A toy robot's aerial is a bare stainless spring wire, 0.8 mm thick, that ends about 350 mm above the floor, near the face of a child bending over it. The wire's end is turned square on a 2 mm radius and stops 2.5 mm to one side of its line. This part covers that end so that nobody is pricked, and must stay on when a child lifts the 760 g robot by it. Everything has to stay under 400 mm high; 100,000 a year.

A cap pushed on a smooth wire can be pulled off again, so I mould the tip over the wire's bent end. Polypropylene does not stick to steel, but the bend locks it. Lifting the robot puts 7.5 N on about 2 mm² of hook, roughly 4 MPa. A harder pull is still to be tested.

The tip is a round button, 7 mm across and 4 mm thick, with its edges rounded to 1.9 mm so that it has no corner. The wire lies at half its thickness, with up to 1.6 mm of plastic over each side. That is also the mould's parting face, so the wire is simply laid in before the mould closes.

CAD program (FreeCAD, mm):

```python
"""Aerial tip. A round button moulded over the wire's bent end, which comes in along -x."""

import math
import FreeCAD as App
import Part
from FreeCAD import Vector

AERIAL_D = 0.8
AERIAL_BEND = 2
TIP_D, TIP_T = 7, 4
TIP_HOOK = 1.3, 0.5  # the wire turns a corner so far before the tip's middle, and ends so far on

# Button, revolved from half its section
r, h = TIP_D / 2, TIP_T / 2
rounding = h - 0.1
flat, side = r - rounding, h - rounding
diagonal = rounding * math.sqrt(0.5)
section = Part.Wire([
    Part.makeLine(Vector(0, 0, -h), Vector(flat, 0, -h)),
    Part.Arc(Vector(flat, 0, -h), Vector(flat + diagonal, 0, -side - diagonal), Vector(r, 0, -side)).toShape(),
    Part.makeLine(Vector(r, 0, -side), Vector(r, 0, side)),
    Part.Arc(Vector(r, 0, side), Vector(flat + diagonal, 0, side + diagonal), Vector(flat, 0, h)).toShape(),
    Part.makeLine(Vector(flat, 0, h), Vector(0, 0, h)),
    Part.makeLine(Vector(0, 0, h), Vector(0, 0, -h)),
])
button = Part.Face(section).revolve(Vector(0, 0, 0), Vector(0, 0, 1), 360)

# End of the wire, from outside the button to its tail
start = Vector(-TIP_D, 0, 0)
bend_start = Vector(-TIP_HOOK[0], 0, 0)
bend_middle = bend_start + Vector(math.sqrt(0.5), 1 - math.sqrt(0.5), 0) * AERIAL_BEND
bend_end = bend_start + Vector(AERIAL_BEND, AERIAL_BEND, 0)
end = bend_end + Vector(0, TIP_HOOK[1], 0)
path = Part.Wire([
    Part.makeLine(start, bend_start),
    Part.Arc(bend_start, bend_middle, bend_end).toShape(),
    Part.makeLine(bend_end, end),
])
profile = Part.Wire([Part.makeCircle(AERIAL_D / 2, start, Vector(1, 0, 0))])
aerial = path.makePipeShell([profile], True, False)

result = button.cut(aerial)
Part.show(result)
```
